Four small lamps on a pool robot's rear panel show its status and charge. This piece brings the light of one LED to the outside.

Datum: centre of the lamp's opening on the panel's front face, z outward.

- The opening is 7.1 × 3.7 mm with 1.25 mm corners, through a wall whose back is at z = -3.5. Round three of the lamps the front is sunk to z = -0.5; round the fourth it is flat.
- The three in the sunk part stand 10 mm apart along their long side.
- Behind the panel, the wall of the power button's cup passes one long side of the fourth lamp, 3.3 mm from its centre, and reaches from the panel's back to z = -6.7.
- The circuit board's face is at z = -12. Keep 2 mm above it free for the LED.
- It is put in from behind and glued. Clear resin is then poured over the panel's back up to z = -6 and must seal it.
- Water pressure of 49 kPa from outside; sun and chlorine.
- 240,000 a year.

The piece must pass light, be tough and cost little in large numbers, which suits injection moulded PC. It takes a UV-stabilised grade, since plain PC yellows and turns brittle in the sun. The window is 7 × 3.6 mm at the panel's back, leaving 0.05 mm all round, and ends at z = -0.5, level with the sunk front. At the fourth lamp it stays 0.5 mm below the face.

Behind the panel a flange 1.5 mm thick sets the depth and carries the glue. It is 9.4 mm long, so neighbours at 10 mm pitch keep 0.6 mm between them, and 6 mm wide, which leaves 0.3 mm to the button's cup. The resin covers it by 1 mm. Water pushes on the window with 0.049 × 25 = 1.2 N, which glue and resin hold easily.

A round stem, 3 mm across at the flange, leads on to z = -10, just short of the LED. It tapers by 1° a side to leave the mould. The tool parts at the flange's front and is gated at the flange, so the gate mark is hidden.

The window and the flange's edge taper by 0.5° a side away from the parting line, since straight sides would drag in the mould. That takes 0.03 mm a side off the window's front end, where the gap grows to 0.08 mm.

The model, in CadQuery:

```python
"""Light pipe."""

import cadquery as cq

PANEL_WALL = 3.5
LAMP = (7, 3.6)
PANEL_BOARD_Z = -12


def lamp(margin=0.0):
    return (
        cq.Sketch()
        .rect(LAMP[0] + 2 * margin, LAMP[1] + 2 * margin)
        .vertices()
        .fillet(1.2 + margin)
    )


# the tool parts at the flange's front, and all sides taper away from there
pipe = (
    cq.Workplane("XY", origin=(0, 0, -PANEL_WALL))
    .placeSketch(lamp())
    .extrude(PANEL_WALL - 0.5, taper=0.5)
)
flange = (
    cq.Workplane("XY", origin=(0, 0, -PANEL_WALL))
    .placeSketch(lamp(1.2))
    .extrude(-1.5, taper=0.5)
)
rod = (
    cq.Workplane("XY", origin=(0, 0, -PANEL_WALL - 1))
    .circle(3 / 2)
    .extrude(PANEL_BOARD_Z + 2 + PANEL_WALL + 1, taper=1)
)

result = pipe.union(flange).union(rod)
```
